The side doors of a machine guard are frames round a clear pane 8 mm thick, and this is the horizontal member at top and bottom. It fits between two uprights of 30 × 30 mm slot profile that stand 220 mm apart, and must hold the pane's edge in line with the 8.2 mm slots of those uprights. On the lower one a lock's tongue is mounted on the inner face, centred 161 mm from the front end, with two M6 screws 34 mm apart; it must hold when the lock bears on its tongue with 2000 N. A year's doors take 480 of these members.

The same 30 × 30 slot profile as the uprights does nearly everything here. Its slot, 8.2 wide and 9 deep, takes the pane without a separate bead and lines up with the uprights' slots. The slot on the inner face takes nuts for the lock's tongue anywhere along its length, so no hole is needed there and one piece serves top and bottom.

The bar is sawn to 220 from extruded 6063. The only other work is at the ends, where the profile's 6.8 core hole is tapped M8, 24 deep, for a screw through each upright.

The lock's pull is the worst load. The end nearer the tongue takes 2000 × 161 / 220 = 1460 N. Even if the M8 screw carried that in shear alone, it would see 1460 / 36.6 = 40 MPa. The rail is anodised after cutting.

CAD program (build123d, mm):

```python
"""Side door rail."""

from functools import cache
from build123d import *

def pm(size, middle=0):
    return (middle - size, middle + size)


UP = (0, 0, 1)
RIGHT = (1, 0, 0)
BACK = (0, 1, 0)
PROFILE = 30
MID_POST_Y = 333
DOORWAY_Y = MID_POST_Y - PROFILE / 2
SLOT_MOUTH, SLOT_LIP, SLOT_W, SLOT_DEPTH = 8.2, 2.2, 16.5, 9  # slot B8
SIDE_DOOR_YS = (PROFILE + 5, DOORWAY_Y - 3)
SIDE_DOOR_W = SIDE_DOOR_YS[1] - SIDE_DOOR_YS[0]


def at(x=0, y=0, z=0, way=UP, turn=0):
    """A place whose z axis points along way."""
    return Plane((x, y, z), x_dir=BACK if way[0] else RIGHT, z_dir=way).location * Rot(0, 0, turn)


def each(points, way=UP, turn=0):
    return [at(*p, way, turn) for p in points]


def boss(points, way, diameter, length, mode=Mode.ADD):
    with Locations(*each(points, way)):
        Cylinder(diameter / 2, length, align=(Align.CENTER, Align.CENTER, Align.MIN), mode=mode)


def drill(points, way, diameter, depth):
    boss(points, way, diameter, depth, Mode.SUBTRACT)


def bore(diameter, z0, z1):
    drill([(0, 0, z0)], UP, diameter, z1 - z0)


@cache
def profile_section(width):
    """30 x 30 with four slots, or 60 x 30 with one slot in its -y face and two in its +y face."""
    half = [(SLOT_MOUTH / 2, 0), (SLOT_MOUTH / 2, -SLOT_LIP), (SLOT_W / 2, -SLOT_LIP), (SLOT_W / 2, -4.2), (3.45, -SLOT_DEPTH)]
    cores = (0,) if width == PROFILE else pm(PROFILE / 2)
    with BuildSketch() as section:
        RectangleRounded(width, PROFILE, 2)
        with Locations(*[at(x, PROFILE / 2) for x in cores], at(0, -PROFILE / 2, turn=180), at(width / 2, turn=-90), at(-width / 2, turn=90)):
            Polygon(*[(-x, y) for x, y in half], *half[::-1], align=None, mode=Mode.SUBTRACT)
        with Locations(*[(x, 0) for x in cores]):
            Circle(3.4, mode=Mode.SUBTRACT)
        if width > PROFILE:
            with Locations((0, 4.5)):
                RectangleRounded(9.5, 17, 1, mode=Mode.SUBTRACT)
            with Locations((-16, -10), (16, -10)):
                RectangleRounded(10, 6, 1, mode=Mode.SUBTRACT)
    return section.sketch


length = SIDE_DOOR_W - 2 * PROFILE

with BuildPart() as bar:
    extrude(profile_section(PROFILE), length)
    bore(8, 0, 24)
    bore(8, length - 24, length)

result = bar.part
```
